Design the holder for a small chain idler. Six are used in each walking-leg rig, so 60 are needed a year.

- Idler: 32 mm over the teeth, on a sealed bearing with a spacer on each side. The stack is 9.9 mm wide, with a 4.1 mm bore for an M4 screw as its pin.
- The pin must be held at both ends and must not work loose.
- The chain is 8 mm wide over its pins. It passes in front of the idler, and its inner edge is 10.6 mm from the axis.
- Two M4 hexagon screws, 30 mm apart and symmetrical about the idler, push the holder toward the chain. Their heads sit inside the holder, behind the idler; a thin nut on each, 2 mm high, bears on the holder's back from outside and does the pushing.
- The chain presses on the idler with up to 500 N.
- Room behind the axis: 23 mm. Room along the pin: 9 mm either side of the chain's plane, pin heads apart.
- Oil from the chain; indoors.

Two cheeks for the pin and a back for the pushing screws make a channel, so I saw it from 16 mm wide aluminium channel with 3 mm walls. The 10 mm inside leaves 0.1 mm beside the idler's stack and room for the M4 hexagon heads.

The back's outer face is 20 mm behind the axis and its inner face 17 mm, which clears the 16 mm tooth radius by 1 mm. The cheeks end 6 mm in front of the axis, 4.6 mm short of the chain. Two mitre cuts at 31° narrow the piece from 42 mm at the back to 11 mm at the nose.

The pin's hole is drilled through both cheeks in line. The upper is opened to 4.1 mm and the lower tapped M4, so the screw finds its own thread and a thin nut outside locks it. At 500 N each cheek bears 250 / (4 × 3) = 21 MPa.

The part in FreeCAD (millimetres):

```python
"""Idler fork. A length of channel with mitred ends. The idler's screw goes into the lower cheek, where a thin nut locks it."""

import math
import FreeCAD as App
import Part
from FreeCAD import Vector

CLEAR = {3: 3.2, 4: 4.3, 5: 5.5, 6: 6.6, 8: 9}
WALL, TENSIONER_W, ADJUSTER_Y = 3, 42, 15
FORK_W, FORK_DEPTH, FORK_NOSE, FORK_NOSE_W, FORK_MITRE = 16, 20, 6, 11, 31

half = [(-FORK_DEPTH, FORK_NOSE_W / 2 + (FORK_DEPTH + FORK_NOSE) * math.tan(math.radians(FORK_MITRE))), (FORK_NOSE, FORK_NOSE_W / 2)]
outline = [Vector(x, -y, -FORK_W / 2) for x, y in half] + [Vector(x, y, -FORK_W / 2) for x, y in half[::-1]]
part = Part.Face(Part.makePolygon(outline + outline[:1])).extrude(Vector(0, 0, FORK_W))
part = part.cut(Part.makeBox(TENSIONER_W, 2 * TENSIONER_W, FORK_W - 2 * WALL, Vector(WALL - FORK_DEPTH, -TENSIONER_W, WALL - FORK_W / 2)))

part = part.cut(Part.makeCylinder(4 / 2, FORK_W, Vector(0, 0, -FORK_W / 2)))
part = part.cut(Part.makeCylinder(4.1 / 2, WALL, Vector(0, 0, FORK_W / 2 - WALL)))
for way in (-1, 1):
    part = part.cut(Part.makeCylinder(CLEAR[4] / 2, WALL, Vector(-FORK_DEPTH, way * ADJUSTER_Y, 0), Vector(1, 0, 0)))

result = part.removeSplitter()
Part.show(result)
```
